- This shaft swings a shutter in ultra-high vacuum, turned by magnets around its rear half.
- Positions are from the chamber port's flange face, positive away from the chamber.
- Shutter arms: 6.35 mm bore, held by a set screw, 1.6 mm pin or M3 end screw. The tip lies between -30 and -40.
- Bearings: 7 x 13 x 4 mm from 2.5 to 6.5; 4 x 9 x 4 from 69 to 73. Both are pressed on, in a body bored 13 mm as far as 69 and 9 mm beyond.
- Magnet hub: 5 mm bore, from 41 to 67, with a 2 mm cross pin at 44.
- Sleeve over the hub: 12.5 outside, 11.8 bore, open lip at 39.5, end wall with a 5 mm hole from 67.2 to 68.3. With the shaft it must seal the magnets in, helium-tight.
- Torque up to 0.5 N m, thrust 20 N either way, bake at 250 °C.
- 300 a year.

Half of this part is a shaft and half is the lid of a sealed capsule. It is turned from 316L, so that it welds cleanly to a stainless sleeve and suits the vacuum.

A 12.5 mm disc, 1 mm thick, closes the sleeve's open lip, and a spigot 1.5 mm long centres it. Behind it the stem is 4.96 mm, a close fit in hub and sleeve. At 0.5 N m the plain stem sees 16 x 500 / (π x 4.96³) = 21 MPa, which leaves ample room for the pin hole's stress.

The journals are ground 0.002 mm over the bearings' bores, with narrow run-outs for the wheel. An 8 mm collar takes the front bearing and the stem's shoulder the rear one, so thrust passes both ways.

The tip stands at -35. It has a flat 10 mm long, an M3 thread and a 1.6 mm cross hole that takes the pin and also vents the thread, which would otherwise trap gas.

The model, in FreeCAD:

```python
"""Output shaft."""

import math
import FreeCAD as App
import Part
from FreeCAD import Vector

PITCH = {2.5: 0.45, 3: 0.5}
EDGE, LEAD = 0.4, 0.2  # chamfers on outer edges and on seats
PLAY = 0.04
SHAFT_FRONT = (7, 13, 4)
SHAFT_REAR = (4, 9, 4)
BORE_Z = 69
RING_Z = 1.9
RING_T = 0.6
BEARING_Z = RING_Z + RING_T
WAVE_Z = BORE_Z + SHAFT_REAR[2]
SHAFT_D, SHAFT_OUT = 6.35, 35  # 1/4 inch
TIP_FLAT_L, TIP_FLAT_DEEP, CROSS_D = 10, 0.7, 1.6
TIP_THREAD, TIP_DRILL = 4, 6  # depths of the M3 end hole
COLLAR_D, STEM_D = 8, 5
JOURNALS = SHAFT_FRONT[0] + 0.002, SHAFT_REAR[0] + 0.002  # ground to the low end of k5, as the fit tightens in a bake
RUNOUT_W, RUNOUT_DEEP = 0.7, 0.15  # for the wheel, at each journal's shoulder
CENTRE_DEEP = 1.3  # centre hole in the rear end
PIN_D = 2
MAGNET_Z = 47
BOSS_L = 6
HUB_Z = MAGNET_Z - BOSS_L
PIN_Z = HUB_Z + BOSS_L / 2
SLEEVE_D = 12.5
SLEEVE_BORE = 11.8
LID_T, LID_SPIGOT = 1, 1.5  # the shaft's disc that shuts the sleeve
SLEEVE_Z = HUB_Z - LID_SPIGOT


def disc(d, start, end):
    return Part.makeCylinder(d / 2, end - start, Vector(0, 0, start))


def rims(shape, *circles):
    """The round edges at each (diameter, height)."""
    return [e for e in shape.Edges if isinstance(e.Curve, Part.Circle) and any(
            abs(2 * e.Curve.Radius - d) < 1e-3 and (e.Curve.Center - Vector(0, 0, z)).Length < 1e-3
            for d, z in circles)]


def cross_hole(d, z):
    """A drill along x, right through the shaft."""
    return Part.makeCylinder(d / 2, SLEEVE_D, Vector(-SLEEVE_D / 2, 0, z), Vector(1, 0, 0))


collar = BEARING_Z + SHAFT_FRONT[2]
front, rear = JOURNALS
shaft = disc(SHAFT_D, -SHAFT_OUT, BEARING_Z - EDGE).multiFuse([
    Part.makeCone(SHAFT_D / 2, front / 2, EDGE, Vector(0, 0, BEARING_Z - EDGE)),  # lead-in for the bearing
    disc(front, BEARING_Z, collar - RUNOUT_W),
    disc(SHAFT_FRONT[0] - 2 * RUNOUT_DEEP, collar - RUNOUT_W, collar),
    disc(COLLAR_D, collar, SLEEVE_Z - LID_T),
    disc(SLEEVE_D, SLEEVE_Z - LID_T, SLEEVE_Z),
    disc(SLEEVE_BORE - PLAY, SLEEVE_Z, HUB_Z),
    disc(STEM_D - PLAY, HUB_Z, BORE_Z),
    disc(SHAFT_REAR[0] - 2 * RUNOUT_DEEP, BORE_Z, BORE_Z + RUNOUT_W),
    disc(rear, BORE_Z + RUNOUT_W, WAVE_Z),
]).removeSplitter()
shaft = shaft.makeChamfer(EDGE, rims(shaft, (SHAFT_D, -SHAFT_OUT)))
shaft = shaft.makeChamfer(LEAD, rims(shaft, (rear, WAVE_Z), (SLEEVE_BORE - PLAY, HUB_Z)))

for tool in (
    Part.makeCone(0, CENTRE_DEEP * math.tan(math.radians(30)), CENTRE_DEEP, Vector(0, 0, WAVE_Z - CENTRE_DEEP)),
    Part.makeBox(SHAFT_D, SHAFT_D, TIP_FLAT_L, Vector(SHAFT_D / 2 - TIP_FLAT_DEEP, -SHAFT_D / 2, -SHAFT_OUT)),
    cross_hole(PIN_D, PIN_Z),
    disc(3, -SHAFT_OUT, TIP_THREAD - SHAFT_OUT),
    disc(3 - PITCH[3], -SHAFT_OUT, TIP_DRILL - SHAFT_OUT),
    cross_hole(CROSS_D, TIP_FLAT_L / 2 - SHAFT_OUT),  # takes a pin and vents the end hole
):
    shaft = shaft.cut(tool)

result = shaft
Part.show(result)
```
